- 400 a year, for the palm of a rigid prosthetic hand: a soft, grippy face against which fingers press a bottle or handle, with up to about 115 N: the ring and little finger bring 1.5 N m each, 26 mm from their knuckles.
- Datum: middle of the wrist axis; X to the fingertips, Y to the little finger, Z out of the back.
- Palm surface, as superelliptic sections (x: y range; lowest z; exponent; z of widest line):
  - 13: −39.7 to 39.5; −24; 2.6; 0
  - 24: −41.7 to 39.5; −23.2; 2.7; 0.2
  - 37: −44.5 to 39; −19.2; 3; 1.3
  - 49: −46.5 to 38.5; −13; 3.5; 3
  - 60: −47.5 to 38; −8.5; 4.1; 5
- The nylon wall there is about 2.9 mm thick along Z. It may be recessed to suit, but not pierced. Inside, a rib at x 31 to 36 braces it.
- Screw heads lie at x below 20 and above 52; the thumb's root lies at y below −6.
- Replaceable without tools. Rain, dirt, −20 to 50 °C.

Grip and easy replacement point to silicone that holds itself in place. It is compression-moulded, because the face follows a curved palm and a lip steps out round the back; the mould parts along the back of that lip, so nothing is undercut.

The pad is 28 by 34 mm with 11 mm corners, centred at (36, 13), which keeps it clear of the screws and the thumb. It sinks 1.7 mm into the wall and leaves about 1 mm of nylon behind it. The widest stretch of this floor beside the rib is 15 mm, and 1.2 mm thick. A handle's 115 N across its 34 mm bends it, held at both ends, with about 26 MPa; sintered nylon bears some 45. Its face follows the palm and stands 0.6 mm proud, so an object touches silicone before paint.

A lip 0.7 mm wide and 0.8 mm thick runs all round the bottom edge. It snaps under a ledge of the recess and needs no glue. To change the pad, the wearer peels up an edge and presses in a new one.

CAD program (FreeCAD, mm):

```python
"""Palm pad."""

import math
import FreeCAD as App
import Part
from FreeCAD import Vector

FINGER_PITCH = 20.6
INDEX_Y = -34.4
GAPS_Y = [INDEX_Y + (k + 0.5) * FINGER_PITCH for k in range(3)]
HAND_REAR = 6
HAND_ROWS = [(HAND_REAR, -39.5, 39.5, -23.6, 21.7, 2.6, 0), (13, -39.7, 39.5, -24, 21.7, 2.6, 0), (24, -41.7, 39.5, -23.2, 21.7, 2.7, 0.2),
             (37, -44.5, 39, -19.2, 21.8, 3, 1.3), (49, -46.5, 38.5, -13, 22.1, 3.5, 3), (60, -47.5, 38, -8.5, 22.5, 4.1, 5),
             (65, -46.3, 37.5, -6, 22.6, 4.5, 6.3), (68, -44.3, 36.5, -2, 22.3, 4.8, 8), (69.3, -42.5, 35, 2, 21.6, 4.8, 10)]
RIDGE_X = (36, 68)
RIDGE_H = 1.2
VALLEY_W = 9
PAD_AT, PAD_SIZE, PAD_SUNK, PAD_PROUD = (36, 13), (28, 34, 11), 1.7, 0.6
PAD_LIP, PAD_LIP_T = 0.7, 0.8


def spline(points, ways):
    """A cubic spline through points at even parameters, with the end derivatives ways."""
    count = len(points) - 1
    d, g, rows = points[0] + ways[0] * (1 / 3), 0.0, []
    first = d
    for i in range(1, count):
        a = 1 / 4 if i == 1 else 1 / 6
        c = 1 / 4 if i == count - 1 else 1 / 6
        pivot = 1 - a - c - a * g
        d, g = (points[i] - d * a) * (1 / pivot), c / pivot
        rows.append((d, g))
    pole = points[-1] - ways[1] * (1 / 3)
    poles = [points[-1], pole]
    for d, g in reversed(rows):
        pole = d - pole * g
        poles.append(pole)
    poles = [points[0], first] + poles[::-1]
    curve = Part.BSplineCurve()
    curve.buildFromPolesMultsKnots(poles, [4] + [1] * (count - 1) + [4], [float(k) for k in range(count + 1)], False, 3)
    return curve.toShape()


def section(x, y0, y1, z0, z1, n, mid, relief):
    """The outline across X at x. n: 2 an ellipse, 6 nearly square. relief(x, y) raises its top."""
    y, half, edges = (y0 + y1) / 2, (y1 - y0) / 2, []
    for high in (z1 - mid, z0 - mid):
        turns = [k * math.pi / 400 for k in range(401)]
        rise = [abs(math.sin(t)) ** (2 / n) if 0 < k < 400 else 0 for k, t in enumerate(turns)]
        fine = [Vector(x, y + half * math.copysign(abs(math.cos(t)) ** (2 / n), math.cos(t)), mid + high * r) for t, r in zip(turns, rise)]
        run = [0.0]
        for a, b in zip(fine, fine[1:]):
            run.append(run[-1] + (b - a).Length)
        raised = high > 0
        count = 42 if raised else 14
        points, i = [fine[0]], 0
        for k in range(1, count):
            s = run[-1] * k / count
            while run[i + 1] <= s:
                i += 1
            points.append(fine[i] + (fine[i + 1] - fine[i]) * ((s - run[i]) / (run[i + 1] - run[i])))
        points.append(fine[-1])
        if raised:
            points = [p + Vector(0, 0, relief(x, p.y) * ((p.z - mid) / high) ** 2) for p in points]
        step = min(run[-1] / count, 2 * abs(points[1].z - mid))
        ways = [Vector(0, 0, math.copysign(step, way * high)) for way in (1, -1)]
        edges.append(spline(points, ways))
    return Part.Wire(edges)


def even(rows, count):
    """Rows at even steps, on curves that pass through the given ones and never overshoot them."""
    steps = [math.hypot(b[0] - a[0], max(abs(v - u) for u, v in zip(a[1:5], b[1:5]))) for a, b in zip(rows, rows[1:])]
    rates = [[(v - u) / h for u, v in zip(a, b)] for a, b, h in zip(rows, rows[1:], steps)]
    slopes = [rates[0], *([2 * p * q / (p + q) if p * q > 0 else 0 for p, q in zip(a, b)] for a, b in zip(rates, rates[1:])), rates[-1]]
    out = []
    for i in range(count):
        s, k = i * sum(steps) / (count - 1), 0
        while k < len(steps) - 1 and s > steps[k]:
            s, k = s - steps[k], k + 1
        t, h = s / steps[k], steps[k]
        out.append([(1 + 2 * t) * (1 - t) ** 2 * a + t * (1 - t) ** 2 * h * p + t * t * (3 - 2 * t) * b + t * t * (t - 1) * h * q
                    for a, b, p, q in zip(rows[k], rows[k + 1], slopes[k], slopes[k + 1])])
    return out


def body(rows, count, relief):
    """A smooth solid along X."""
    return Part.makeLoft([section(*r, relief) for r in even(rows, count)], True, False, False, 8)


def grown(rows, by):
    return [(x, y0 - by, y1 + by, z0 - by, z1 + by, n, mid) for x, y0, y1, z0, z1, n, mid in rows]


def knuckle_ridges(x, y):
    """The back swells over each knuckle, and leaves a valley between two."""
    t = min(max((x - RIDGE_X[0]) / (RIDGE_X[1] - RIDGE_X[0]), 0), 1)
    return RIDGE_H * t * t * (3 - 2 * t) * (1 - sum(math.exp(-(2 * (y - gap) / VALLEY_W) ** 2) for gap in GAPS_Y))


def hand_skin(by=0.0):
    return body(grown(HAND_ROWS, by), 30, knuckle_ridges)


def pad_prism(by=0.0):
    length, width = PAD_SIZE[0] + 2 * by, PAD_SIZE[1] + 2 * by
    box = Part.makeBox(length, width, 24, Vector(PAD_AT[0] - length / 2, PAD_AT[1] - width / 2, -27))
    return box.makeFillet(PAD_SIZE[2] + by, [e for e in box.Edges if e.BoundBox.ZLength > 1])


def pad_room():
    """The pad's recess, undercut all round for its lip."""
    lip, prism, ledge, floor = pad_prism(PAD_LIP), pad_prism(), hand_skin(PAD_LIP_T - PAD_SUNK), hand_skin(-PAD_SUNK)
    return lip.common(ledge).fuse(prism).removeSplitter().cut(floor)


room, face = pad_room(), hand_skin(PAD_PROUD)

result = room.common(face).removeSplitter()
Part.show(result)
```
